- What it does: links one row of tubes in a chiller's condenser to the row below, so that the refrigerant runs through all eight rows in turn.
- Datum: the plane of the tube mouths. Two copper mouths of 6.5 mm bore lie 30 mm apart, one above the other, and open the same way.
- Joints: brazed, with 8 mm of lap. They must stay tight at 20 bar of R134a.
- Room: the cabinet's side panel is 28.5 mm in front of the mouths.
- Nothing else bears on it. The tubes are held in the fin block.
- Seven per machine, 14,000 a year.

The two mouths face the same way, so a plain U of tube joins them without any fitting.

Copper tube of 6.35 × 0.7 mm enters the 6.5 mm mouths with 0.075 mm of gap all round, which suits brazing. At 20 bar its wall carries 2 × 4.95 / (2 × 0.7) = 7 MPa.

The 30 mm spacing sets a bend radius of 15 mm, about 2.4 diameters. The tube is bent on a mandrel, which keeps so thin a wall round.

Each leg is 12 mm long. Of that, 8 mm goes into the mouth and 4 mm stays outside, so only straight, round tube enters the joint. The U then stands 22 mm out from the mouths and clears the side panel by 6 mm.

The part in build123d (millimetres):

```python
"""Return bend. The origin is the end of the upper leg, 8 mm inside its mouth; z points out of the mouths, x down to the lower one."""

from build123d import *

THIN_TUBE = (6.35, 0.7)
TUBE_PITCH = 30
RETURN_LEG = 12


def swept(path, d, wall, heading=None):
    """A tube of this outside diameter and wall along a path; heading is not used for this bend."""
    with BuildPart() as tube:
        with BuildSketch(Plane(path @ 0, z_dir=heading or path % 0)):
            Circle(d / 2)
            Circle(d / 2 - wall, mode=Mode.SUBTRACT)
        sweep(path=path, is_frenet=heading is not None)
    return tube.part


def u_path(leg):
    with BuildLine(Plane.XZ) as path:
        up = Line((0, 0), (0, leg))
        turn = JernArc(up @ 1, up % 1, TUBE_PITCH / 2, -180)
        Line(turn @ 1, (TUBE_PITCH, 0))
    return path.wire()


result = swept(u_path(RETURN_LEG), *THIN_TUBE)
```
